- A robot's sprung drive wheel hangs on an arm; this pin is the arm's hinge. Two per robot, 600 a year.
- Datum: middle of the arm's eye, on the pin's axis.
- The eye holds two plain bushes of 16 mm bore, each reaching from 4 to 21 mm either side of the middle.
- Two steel cheeks carry the pin, each 6 mm thick, with inner faces 21.4 mm either side of the middle. Their holes are reamed to 16 mm in line.
- Motion: 4.5 degrees each way, for the robot's life.
- Load: the wheel stands 77 mm to one side of the arm. It carries at most 1740 N upright, which tilts the eye with 134 N m.
- Room: 10 mm beyond the inboard cheek; open outboard.
- The pin goes in from outboard and must come out again for service.
- Indoors, near a wet-mopped floor.

The tilting moment sizes this pin. The cheeks' middles are 48.8 mm apart, so each holds 134 / 0.0488 = 2750 N. The bushes' middles lie 11.9 mm inside them, which bends the pin with 32.7 N m. At 16 mm diameter that is 32 700 / 402 = 81 MPa, which leaves C45 a reserve for side forces.

I turn it from bar, blacken it and oil it. Blackening alone soon rusts near a wet floor, and rust would hold the pin in its cheeks, so it goes in with a thin coat of grease, renewed at each service. The shank is 0.03 mm under 16 mm, so it slides through both cheeks and the bushes.

A 22 mm head, 4 mm thick, stops it outboard. Inboard, a groove of 15.2 x 1.1 mm takes a standard 16 mm circlip. The groove starts 55.2 mm from the head, against 54.8 mm over the cheeks, so the ring goes in with 0.4 mm to spare. It lies outside the cheeks, where the pin isn't bent. The end is chamfered for entry and stands 4.2 mm past the cheek, within the 10 mm allowed.

CAD program (CadQuery, mm):

```python
"""Pivot pin. z = 0 is the seat under its head, 27.4 mm outboard of the middle of the arm's eye, and z points inboard."""

import cadquery as cq

HEAVY = 6
ARM_T = 40
PIN_D, PIN_HEAD_D, PIN_HEAD_L, PIN_L, PIN_GROOVE, PIN_SLOT = 16, 22, 4, 59, 15.2, 1.1  # groove to DIN 471 16
BUSH_T = 1
ARM_PLAY = 0.4
FIT = 0.03  # comes off a shaft that slides in its bore
EDGE = 0.5  # chamfer on the head's rim
CHEEK_GAP = ARM_T / 2 + BUSH_T + ARM_PLAY


def turned(*corners):
    """The round piece from the corners (diameter, z) of its half section, revolved about z."""
    return (
        cq.Workplane("XZ")
        .polyline([(d / 2, z) for d, z in corners])
        .close()
        .revolve(360, (0, 0), (0, 1))
    )


PIN_GRIP = 2 * (CHEEK_GAP + HEAVY) + ARM_PLAY


def make_pivot_pin():
    d = PIN_D - FIT
    return turned(
        (0, -PIN_HEAD_L),
        (PIN_HEAD_D - 2 * EDGE, -PIN_HEAD_L),
        (PIN_HEAD_D, EDGE - PIN_HEAD_L),
        (PIN_HEAD_D, 0),
        (d, 0),
        (d, PIN_GRIP),
        (PIN_GROOVE, PIN_GRIP),
        (PIN_GROOVE, PIN_GRIP + PIN_SLOT),
        (d, PIN_GRIP + PIN_SLOT),
        (d, PIN_L - 1),
        (d - 2, PIN_L),
        (0, PIN_L),
    )


result = make_pivot_pin()
```
